- Seals a plastic cap to the slanted rim of a cast robot housing against dust and splashes, IP54.
- The rim is a 116 mm cylinder cut at 22° to its cross-section. Its land is about 3 to 4 mm wide and painted.
- The cap's sealing face is parallel to the rim and stops 2 mm above it on solid bosses. A plastic lip surrounds the gap from 0.6 mm outside the cylinder, so the seal must not stand out.
- The cap is held by only four M3 screws and is flexible between them.
- It is opened for service and closed again.
- 4,500 a year, three on each robot.

With only four small screws and a flexible cap, the seal must close under light pressure. Soft closed-cell foam does that; solid rubber would lift the cap between its screws.

The sheet is 3 mm thick, and the fixed 2 mm gap squeezes it by a third. That takes up the unevenness of a painted casting and a moulded face.

A cylinder cut at 22° has an elliptical rim, so the gasket is an ellipse: 116 mm across and 116 / cos 22° = 125.1 mm long. A round ring would hang off the land at two ends. The inner ellipse is 109.6 × 118.2 mm, which makes the band 3.2 mm wide at the sides and about 3.5 mm at the ends, close to the width of the land.

A flat outline in one thickness is cut from sheet with a steel-rule die.

The model, in CadQuery:

```python
"""Large gasket, flat and not yet squeezed. Origin in the middle of its lower face, x along its length."""

import math
import cadquery as cq

GASKET_T = 3
GASKET_W = 3.2

r = 58  # barrel radius
slant = 22  # the slanted rim under the cap


def gasket_axes():
    """Half axes of the gasket's outer and inner ellipse."""
    return [(a / math.cos(math.radians(slant)), a) for a in (r, r - GASKET_W)]


outer, inner = gasket_axes()
result = cq.Workplane("XY").ellipse(*outer).ellipse(*inner).extrude(GASKET_T)
```
